The shaft of a 3,000 rpm motor carries the rotor and, out in front, a customer's pulley, which needs 10 h7 over 32 mm ahead of the mounting face and a flat 25 mm long from the tip, 9.5 mm across. Behind that face come a bearing of 10 mm bore with a 15.1 mm inner ring, from 3 to 11 mm; a rotor hub of 11 mm bore, from 12 to 31 mm; and a bearing of 8 mm bore with a 12.5 mm inner ring, from 32 to 39 mm. A belt pulls with 120 N at 22 mm ahead of the face, 20 N acts along the axis, the torque is 0.24 N m, and 30,000 shafts are made a year.

The belt bends the shaft most at the front bearing. Turned from C45 bar, it sees 3,150 N mm in the 9.6 mm groove there, or 36 MPa, so the bores of the neighbours can set the diameters without any hardening.

A collar 13 mm across and 1 mm wide parts the front bearing from the hub. It and the step from 11 to 8 mm at the rear pass axial force into the bearings, and both stay lower than the inner rings, so they never touch the seals.

The journals are ground 0.005 mm over their bearings' bores, and the hub's seat 0.015 mm over its bore. The output end is drawn at 9.99 mm, and at that size the front bearing slides along it to its seat. But h7 allows 10.000 mm, and the bearing's bore may be as small as 9.992 mm; such a pair overlaps by 0.008 mm, so the bearing is then pressed along the output end too, by its inner ring, as it is onto the journal. Grinding between centres keeps all these true to one another; hence a centre hole in each end and a run-out groove, 1.3 mm wide and 0.2 mm deep, at each shoulder.

The model, in FreeCAD:

```python
"""Shaft."""

from math import radians, tan

import FreeCAD as App
import Part
from FreeCAD import Vector

LEAD_IN = 0.5
FRONT_BEARING = (10, 26, 8, 15.1)  # 6000
REAR_BEARING = (8, 22, 7, 12.5)  # 608
FRONT_BEARING_Z = 3
REAR_BEARING_Z = 32
SHAFT_D = 10
SHAFT_OUT = 32
FLAT_L = 25  # from the tip, on the +y side
FLAT_ACROSS = 9.5
CENTRE_D = 3.15
CENTRE_PILOT_D = 1.5
CENTRE_DEPTH = 3
COLLAR_D = 13
COLLAR_T = 1
HUB_BORE = 11
RELIEF_W = 1.3  # run-out for the grinding wheel
RELIEF_DEPTH = 0.2
COLLAR_Z = FRONT_BEARING_Z + FRONT_BEARING[2]
HUB_Z = COLLAR_Z + COLLAR_T
SHAFT_END_Z = REAR_BEARING_Z + REAR_BEARING[2]
H7_SHAFT = -0.01
K5_JOURNAL = 0.005
HUB_PRESS = 0.015  # 0.007 to 0.023: 13 N m at the least, 185 MPa round the bore at the most


def slope(angle):
    return tan(radians(angle))


def turned(points):
    """A body of revolution about z from its (radius, z) outline."""
    outline = Part.makePolygon([Vector(r, 0, z) for r, z in points + points[:1]])
    return Part.Face(outline).revolve(Vector(0, 0, 0), Vector(0, 0, 1), 360)


OUTPUT_D = SHAFT_D + H7_SHAFT
FRONT_JOURNAL_D = FRONT_BEARING[0] + K5_JOURNAL
HUB_SEAT_D = HUB_BORE + HUB_PRESS
REAR_JOURNAL_D = REAR_BEARING[0] + K5_JOURNAL
TIP_CHAMFER = 0.3

out, front, seat, rear, collar = (d / 2 for d in (OUTPUT_D, FRONT_JOURNAL_D, HUB_SEAT_D, REAR_JOURNAL_D, COLLAR_D))
shaft = turned([(0, -SHAFT_OUT), (out - TIP_CHAMFER, -SHAFT_OUT), (out, TIP_CHAMFER - SHAFT_OUT), (out, 0), (front, 0), (front, COLLAR_Z),
                (collar, COLLAR_Z), (collar, HUB_Z), (seat, HUB_Z), (seat, REAR_BEARING_Z - 1), (seat - TIP_CHAMFER, REAR_BEARING_Z), (rear, REAR_BEARING_Z),
                (rear, SHAFT_END_Z - LEAD_IN), (rear - LEAD_IN, SHAFT_END_Z), (0, SHAFT_END_Z)])
for d, z in ((SHAFT_D, COLLAR_Z - RELIEF_W), (HUB_BORE, HUB_Z), (REAR_BEARING[0], REAR_BEARING_Z)):
    ring = Part.makeCylinder(collar + 1, RELIEF_W, Vector(0, 0, z))
    ring = ring.cut(Part.makeCylinder(d / 2 - RELIEF_DEPTH, RELIEF_W, Vector(0, 0, z)))
    shaft = shaft.cut(ring)
# A 60 degree centre hole in each end
pilot = CENTRE_PILOT_D / 2
cone = (CENTRE_D / 2 - pilot) / slope(30)
for z, way in ((-SHAFT_OUT, 1), (SHAFT_END_Z, -1)):
    shaft = shaft.cut(turned([(0, z), (CENTRE_D / 2, z), (pilot, z + way * cone), (pilot, z + way * (CENTRE_DEPTH - pilot * slope(31))), (0, z + way * CENTRE_DEPTH)]))
shaft = shaft.cut(Part.makeBox(SHAFT_D, SHAFT_D, FLAT_L, Vector(-SHAFT_D / 2, FLAT_ACROSS - SHAFT_D / 2, -SHAFT_OUT)))

result = shaft.removeSplitter()
Part.show(result)
```
